- Keeps a pallet load off the control box of a pallet truck. One stands on each fork.
- Zero: the fork's top, and the rear face of the battery bay's wall, from which the fork runs back 1,220. Sizes in mm.
- The box above has its rear face 12 ahead of that wall face. The wall moves up to 12.5 forward as the forks lift.
- The load must stay at least 40 from the box, and at least 1,150 of fork must stay free.
- The fork is 180 wide. The bay's lid hinges sit on the wall from 638 up.
- Braking a 2,000 kg load at 1.4 m/s² puts up to 1.4 kN on each stop.
- Washed and coated with the welded fork frame; used indoors.
- 600 a year.

With the wall 12.5 forward, the load would touch the box, so the stop must be at least 40.5 deep. The fork allows 70. Rectangular tube 80 x 50 x 3, laid with its 50 along the fork, leaves 49 to the box and 1,170 of free fork.

The 80 face gives the pallet a broad bearing. The tube stands against the wall and is welded to it and to the fork, so the push goes straight through its sides into the wall and doesn't bend it as a cantilever. S235 is ample for 1.4 kN.

It is sawn to 625, which stays 13 below the lid's hinges and leaves room for an end cap. A notch 10 wide and 10 high in the foot of both sides, which the weld leaves open, drains wash water before coating. A Ø7 hole 12 above the fork would have its lower edge 8.5 up, and with the frame level about 28 ml would stay in each tube. One pass of a 10 wide cutter across the sawn end makes both notches. There is no other work on it.

The part in FreeCAD (millimetres):

```python
"""Load stop. Stands on a fork's heel, and holds the load off the control box.
Drawn at its height and depth in the truck: the wall's rear face is at y = 354, the fork's top at z = 145, and x = 0 is the fork's middle."""

import FreeCAD as App
import Part
from FreeCAD import Vector

POST_X, POST_DEEP, POST_WALL = (368, 418), 80, 3
FORK_Z = (90, 145)
BAY_Y = (190, 354)
LOAD_STOP_Y, LOAD_STOP_TOP = (BAY_Y[1], BAY_Y[1] + POST_X[1] - POST_X[0]), 770  # the POST sizes are those of the tube, which the truck's posts share; the load stays 49 from the box at both ends of the lift
LOAD_STOP_NOTCH = (sum(LOAD_STOP_Y) / 2 - 5, sum(LOAD_STOP_Y) / 2 + 5), (FORK_Z[1], FORK_Z[1] + 10)  # in the foot of both sides; the weld leaves it open, so that wash water drains


def both(half):
    return -half, half


def rounded(x, y, z, radius):
    """A block with its upright edges rounded."""
    solid = block(x, y, z)
    return solid.makeFillet(radius, [e for e in solid.Edges if e.BoundBox.ZLength > 1])


def block(x, y, z):
    return Part.makeBox(x[1] - x[0], y[1] - y[0], z[1] - z[0], Vector(x[0], y[0], z[0]))


height = (FORK_Z[1], LOAD_STOP_TOP)
bore_y = (LOAD_STOP_Y[0] + POST_WALL, LOAD_STOP_Y[1] - POST_WALL)

stop = rounded(both(POST_DEEP / 2), LOAD_STOP_Y, height, 2 * POST_WALL)
stop = stop.cut(rounded(both(POST_DEEP / 2 - POST_WALL), bore_y, height, POST_WALL))
stop = stop.cut(block(both(POST_DEEP / 2), *LOAD_STOP_NOTCH))

result = stop
Part.show(result)
```
